Fingers reach under an ironing board and pull a wire handle upward, with 30 N at most. The bare wire end needs something comfortable to hold that stays on for the board's life.

The wire is 6 mm thick, with a 0.5 mm chamfer at its end. It is straight for the last 46 mm of the 48 mm from its knee to its end. At the end of the pull, the wire's knee strikes a steel edge lying 3 mm above the wire's axis, and from there the handle slopes away from that edge at 22°. The wire must touch first, so the new part has to keep clear. It goes on by hand after the wire is plated. We need 150,000 a year, for damp indoor use.

A soft sleeve, closed at one end, covers the wire's cut end and needs no fastener. It is moulded in TPE, which stretches over the steel.

The bore is 5.7 mm, 0.3 mm under the wire. Two rings inside, 5 and 12 mm from the mouth, stand in another 0.25 mm and grip harder than the plain bore. A 0.5 mm chamfer at the mouth helps it start.

The end is 2 mm thick and the wall just over 2 mm, so the outside is 10 mm, widening to 10.6 mm at the mouth with the mould's draft. The closed end is rounded for the fingers.

The length is 36 mm. The mouth then stops 14 mm from the knee, where the sloping wire's axis has dropped more than 8 mm below the steel edge. The sleeve's 5.3 mm radius clears it, and the wire makes the stop.

The part in CadQuery (millimetres):

```python
"""Grip. The closed end is on z = 0, and z runs toward the mouth and the wire's knee."""

import cadquery as cq

RING_R, RING_H, RINGS_IN = 1, 0.25, (5, 12)  # grip rings: section radius, height in the bore, distances from the mouth
DRAFT = 0.5
CHAMFER = 0.5
LEVER_D = 6
GRIP_L, GRIP_WALL, GRIP_SQUEEZE = 36, 2, 0.3
on_d = LEVER_D
length = GRIP_L
wall = GRIP_WALL
floor = GRIP_WALL
edge_r = GRIP_WALL
squeeze = GRIP_SQUEEZE

cap = (
    cq.Workplane("XY")
    .circle(on_d / 2 + wall)
    .extrude(length, taper=-DRAFT)
    .edges("<Z")
    .fillet(edge_r)
    .faces(">Z")
    .workplane()
    .hole(on_d - squeeze, length - floor)
    .faces(">Z")
    .edges(cq.selectors.RadiusNthSelector(0))
    .chamfer(CHAMFER)
)

rings = (
    cq.Workplane("XZ")
    .pushPoints([((on_d - squeeze) / 2 - RING_H + RING_R, length - depth) for depth in RINGS_IN])
    .circle(RING_R)
    .revolve(360, (0, 0), (0, 1))
)

result = cap.union(rings)
```
